- One of two parallel rods that link a delta robot's upper arm to its tool platform. 600 a year.
- Datum: ball centre at one end; x along the rod, z away from the partner rod, mm.
- Balls: centres at x = 0 and 400, z = 0. Each runs in a pressed-in plastic cup: 13 diameter up to z = 4.5, then a 10 nose to z = 7. The cup needs backing on both sides of z = 0.
- Bridges to the partner rod pivot at x = 35 and 365, on axes along y through z = 0. Their bushes are 7 outside, with 0.5 flanges, between plates 11.1 apart.
- On assembly the bridges draw the rod 0.93 toward its partner at both pivots and lock. That must seat each ball with 80 to 100 N, and leave 30 N on a ball after 0.3 of wear in its cup.
- Pull and push: 315 N.
- The rod is thrown about at up to 140 m/s², so its mass counts.

The seating force makes this rod a leaf spring as well as a strut. In 7075 aluminium, 10 mm wide, thickness sets the force: F = 6EIδ/[a²(3L − 4a)] gives 55 N at 6 mm, 88 N at 7 mm and 131 N at 8 mm. So it is 7 mm. After 0.3 mm of wear in one cup, an estimated 40 N is left there.

Springing takes 38 MPa. The pull acts 3.5 mm off the bar's middle and adds 18 MPa; 56 MPa together is low for this alloy. As a strut it buckles at π²EI/L² = 1,250 N, four times the push.

The eyes are 17.5 mm across, 2.2 mm of wall round the cup. They are thickened by 1.5 mm toward the partner, to back the cup past the ball's centre.

Lugs of 11 mm hold the bushes on the balls' plane. The bar is milled from half-inch plate: first on edge for the inner face, lugs and pivots, then flat for the outline and both eyes in one set-up, which fixes their 400 mm.

The model, in CadQuery:

```python
"""Forearm bar."""

import math

import cadquery as cq

FOREARM = 400
CUP_D = 13
CUP_L = 4.5
CUP_NOSE_D = 10
BAR_W, BAR_T, EYE_D, EYE_BLEND_R = 10, 7, 17.5, 12
EYE_PAD, EYE_RAMP = 1.5, 8  # the eye backs its cup past the ball's equator, where the bar's force passes
BRIDGE_AT, LUG_D, LUG_BLEND_R = 35, 11, 3.5
BRIDGES = (BRIDGE_AT, FOREARM - BRIDGE_AT)
BUSH_D = 7

eyes = [(0, 0), (FOREARM, 0)]
bridges = [(x, 0) for x in BRIDGES]


def bar_plan():
    return (
        cq.Workplane("XY")
        .center(FOREARM / 2, 0)
        .rect(FOREARM, BAR_W)
        .extrude(LUG_D, both=True)
        .union(cq.Workplane("XY").pushPoints(eyes).circle(EYE_D / 2).extrude(LUG_D, both=True))
        .edges("|Z")
        .filter(lambda e: abs(abs(e.Center().y) - BAR_W / 2) < 0.01)
        .fillet(EYE_BLEND_R)
    )


def bar_side():
    reach = EYE_D / 2 + 1

    # blend between the pad's ramp and the bar
    foot = reach + EYE_RAMP
    slope = math.atan2(EYE_PAD, EYE_RAMP)
    trim = LUG_BLEND_R * math.tan(slope / 2)

    # blends between the lug and the bar
    blend_x = math.sqrt((LUG_D / 2 + LUG_BLEND_R) ** 2 - LUG_BLEND_R**2)
    share = (LUG_D / 2) / (LUG_D / 2 + LUG_BLEND_R)
    touch_x, touch_z = share * blend_x, -share * LUG_BLEND_R

    return (
        cq.Workplane("XZ")
        .moveTo(-reach, BAR_T)
        .lineTo(-reach, -EYE_PAD)
        .lineTo(reach, -EYE_PAD)
        .lineTo(foot - trim * math.cos(slope), -trim * math.sin(slope))
        .tangentArcPoint((foot + trim, 0), relative=False)
        .lineTo(BRIDGE_AT - blend_x, 0)
        .tangentArcPoint((BRIDGE_AT - touch_x, touch_z), relative=False)
        .tangentArcPoint((BRIDGE_AT + touch_x, touch_z), relative=False)
        .tangentArcPoint((BRIDGE_AT + blend_x, 0), relative=False)
        .lineTo(FOREARM / 2, 0)
        .lineTo(FOREARM / 2, BAR_T)
        .close()
        .extrude(EYE_D, both=True)
        .mirror("YZ", (FOREARM / 2, 0, 0), union=True)
    )


bar = (
    bar_plan()
    .intersect(bar_side())
    .cut(cq.Workplane("XZ").pushPoints(bridges).circle(BUSH_D / 2).extrude(EYE_D / 2, both=True))
    .cut(cq.Workplane("XY").pushPoints(eyes).circle(CUP_NOSE_D / 2).extrude(BAR_T))
    .cut(
        cq.Workplane("XY")
        .workplane(offset=-EYE_PAD)
        .pushPoints(eyes)
        .circle(CUP_D / 2)
        .extrude(EYE_PAD + CUP_L)
    )
)

# lead-in at the mouth of each cup
result = (
    bar.edges("%CIRCLE")
    .filter(lambda e: abs(e.Center().z + EYE_PAD) < 0.01 and abs(e.radius() - CUP_D / 2) < 0.01)
    .chamfer(0.3)
)
```
